Under a quadcopter's battery bay hangs a camera on four rubber dampers; this plate is what the dampers hang from. Datum is the bay's flat underside and the midpoint between two screw posts.

The posts end 5.8 mm below the bay, 15 mm ahead of the midpoint and 15 mm behind it, and take 2 mm screws from below. A tapered pin, 4.2 mm at its thickest, stands 2 mm behind the midpoint and ends 7.1 mm below the bay.

The dampers sit on a 38 mm square about the midpoint. Each has a neck 4.6 mm across and 1.6 mm long, and a soft head, 6.6 mm across and 1.5 mm high, that is pulled through from below and must stay free above.

Camera and carrier weigh about 40 g, but a hand adjusting the camera may push with 10 N. Dry outdoor use, 20,000 a year.

The dampers' necks set the plate's thickness at 1.6 mm and its holes at 4.6 mm. Round ears of 4.6 mm radius carry the holes at the corners, which leaves 2.3 mm of material round each.

Held by two screws on one line, a bare plate would rock sideways under a 10 N push. A rim, 28 x 42 mm outside and 5.8 mm high, therefore rises from it to the bay's underside and steadies it 14 mm to each side of the screws. The rim passes between the damper heads and leaves them free. It also stiffens the thin plate.

The screws pass through 2.3 mm holes, and the pin enters a 4.3 mm hole, which places the plate while they are driven. Two long windows lie beside the screw line.

It is moulded in ABS. Everything stands on the upper side, so the mould needs no slides.

The part in FreeCAD (millimetres):

```python
"""Mount plate, drawn where it sits in the craft: z is height over the ground, and the bay's underside lies at z = 102.4.
The nose points to -y; the midpoint between the screw posts is at x = 0, y = -2, and the pin at x = 0, y = 0."""

import FreeCAD as App
import Part
from FreeCAD import Vector
from math import radians, tan

DRAFT = 1.0
CLEAR_D = 2.3
BAY_Z = 102.4
TILT_Y = -2
MOUNT_Z = 95
PLATE_T = 1.6
DAMPER_PITCH = 38
MOUNT_SCREW_PITCH = 30
MOUNT_RIM = (28, DAMPER_PITCH + 4)
DAMPER_NECK_D = 4.6


def slope(angle):
    return tan(radians(angle))


def peg(d, z0, z1, spots=((0, 0),)):
    """Round bosses or cored holes: d across from z0 to z1."""
    return [Part.makeCylinder(d / 2, z1 - z0, Vector(x, y, z0)) for x, y in spots]


def rounded_rectangle(length, width, radius, z):
    x, y = length / 2 - radius, width / 2 - radius
    corners = [(x, y, 0), (-x, y, 90), (-x, -y, 180), (x, -y, 270)]
    arcs = [Part.makeCircle(radius, Vector(cx, cy, z), Vector(0, 0, 1), a, a + 90) for cx, cy, a in corners]
    edges = []
    for i, arc in enumerate(arcs):
        edges += [Part.makeLine(arcs[i - 1].Vertexes[-1].Point, arc.Vertexes[0].Point), arc]
    return Part.Wire(edges)


def block(length, width, z0, z1, spots=((0, 0),), draft=DRAFT, corner=1):
    """Ribs, pads or pockets: length by width at z0, narrowing by the draft toward z1."""
    less = 2 * abs(z1 - z0) * slope(draft)
    one = Part.makeLoft([
        rounded_rectangle(length, width, corner, z0),
        rounded_rectangle(length - less, width - less, corner - less / 2, z1),
    ], True, True)
    return [one.translated(Vector(x, y, 0)) for x, y in spots]


def edges_at(part, z):
    """The level edges at the height z."""
    return [edge for edge in part.Edges if all(abs(v.Z - z) < 1e-4 for v in edge.Vertexes)]


def roots_at(part, z):
    """Where walls, ribs and bosses stand on the floor at the height z."""
    floors = [face for face in part.Faces if face.BoundBox.ZLength < 1e-4 and abs(face.CenterOfMass.z - z) < 1e-4]
    return [edge for face in floors for wire in face.Wires if not wire.isSame(face.OuterWire) for edge in wire.Edges]


def mount_screws():
    return [(0, TILT_Y + side * MOUNT_SCREW_PITCH / 2) for side in (-1, 1)]


def damper_spots():
    return [(x * DAMPER_PITCH / 2, TILT_Y + y * DAMPER_PITCH / 2) for x in (-1, 1) for y in (-1, 1)]


def damper_plate(z, screw_hole):
    length, width = DAMPER_PITCH + 2, DAMPER_PITCH + 6
    plate = Part.makeBox(length, width, PLATE_T, Vector(-length / 2, TILT_Y - width / 2, z))
    plate = plate.multiFuse(peg(2 * 4.6, z, z + PLATE_T, damper_spots())).removeSplitter()
    holes = peg(DAMPER_NECK_D, z, z + PLATE_T, damper_spots()) + peg(screw_hole, z, z + PLATE_T, mount_screws())
    return plate.cut(holes)


top = MOUNT_Z + PLATE_T
hollow = block(MOUNT_RIM[0] - 3, MOUNT_RIM[1] - 3, top, BAY_Z, [(0, TILT_Y)], -DRAFT, 1)[0]
hollow = hollow.makeFillet(PLATE_T / 2, edges_at(hollow, top))

plate = damper_plate(MOUNT_Z, CLEAR_D)
rim = block(*MOUNT_RIM, top, BAY_Z, [(0, TILT_Y)], corner=2)[0]
plate = plate.fuse(rim).removeSplitter()
plate = plate.makeFillet(PLATE_T / 2, [edge for edge in roots_at(plate, top) if abs(edge.CenterOfMass.x) < MOUNT_RIM[0] / 2 + 1])
plate = plate.cut(hollow)
plate = plate.cut(block(6, MOUNT_SCREW_PITCH, MOUNT_Z, top, [(x, TILT_Y) for x in (-7.5, 7.5)], -DRAFT, 2))  # windows
plate = plate.cut(peg(4.3, MOUNT_Z, BAY_Z))

result = plate.removeSplitter()
Part.show(result)
```
